Staff refill a food machine with wasabi paste from above and must see at a glance how much is left. This part is the upright wall of the paste's container.

- Holds at least 0.3 litres above its foot.
- Foot: a funnel of ABS plugs into it with a diameter of 53.8 mm and must be joined to it tightly.
- Top: an ABS ring with a 58.2 mm bore fits over it, also joined for good.
- A follower cup, 58 mm high, 53.2 mm across at its rim and tapering to 50 mm at its base, sinks inside with the paste, and must still be guided when the container is full.
- Height: at most 200 mm.
- Load: 0.5 kg of paste; knocks in handling.
- Washed by hand at up to 50 °C, in contact with food.
- 1,200 a year.

Seeing the level calls for a clear wall, and the plug and ring call for a plain round one, so I cut it from stock tube. A moulded cylinder this long would need draft, and the follower would then fit at one height only.

The tube is 58 mm outside with a 2 mm wall. Its 54 mm bore leaves 0.1 mm a side round the funnel's plug and 0.4 mm round the follower's rim; the ring has 0.1 mm a side. Those narrow gaps suit cement, but ordinary extruded tube can be a few tenths of a millimetre out, and then the plug or the ring won't go on. So the tube is ordered with bore and outside within 0.1 mm of these sizes, and each length is gauged before it is cut. Copolyester is clear, takes knocks better than acrylic and can be solvent-cemented to ABS. It softens well above 50 °C, but a hot dishwasher would warp it.

The bore holds 2.29 ml per millimetre, so 0.3 litres stand 131 mm high. A length of 170 mm holds 0.39 litres to the brim, or the required 0.3 litres with 39 mm of bore left to guide the follower. Its rim then stands 19 mm above the tube, and its narrower body has 0.9 mm a side at the tube's top: it is still guided, but more loosely until the rim has sunk into the bore. Both ends are sawn square and deburred, so that no burr fouls the joints or drops into the paste.

The part in build123d (millimetres):

```python
"""Reservoir."""

from build123d import *

RESERVOIR_D = 58
RESERVOIR_WALL = 2
RESERVOIR_Z = (379, 549)


def outline(plane, corners, inset=0):
    """A polygon through corners (u, v) or (u, v, radius)."""
    with BuildSketch(plane) as sketch:
        with BuildLine():
            Polyline(*[c[:2] for c in corners], close=True)
        make_face()
        for c in corners:
            if len(c) > 2 and c[2]:
                fillet(sketch.vertices().sort_by_distance((c[0], c[1], 0))[0], c[2])
        if inset:
            offset(amount=-inset, kind=Kind.INTERSECTION)
    return sketch.sketch


def oblong(u0, u1, v0, v1, r=0):
    return [(u0, v0, r), (u1, v0, r), (u1, v1, r), (u0, v1, r)]


def turned(corners, mode=Mode.ADD):
    """A profile of (radius, z) revolved about Z."""
    revolve(outline(Plane.XZ, corners), Axis.Z, mode=mode)


with BuildPart() as tube:
    turned(oblong(RESERVOIR_D / 2 - RESERVOIR_WALL, RESERVOIR_D / 2, 0, RESERVOIR_Z[1] - RESERVOIR_Z[0]))

result = tube.part
```
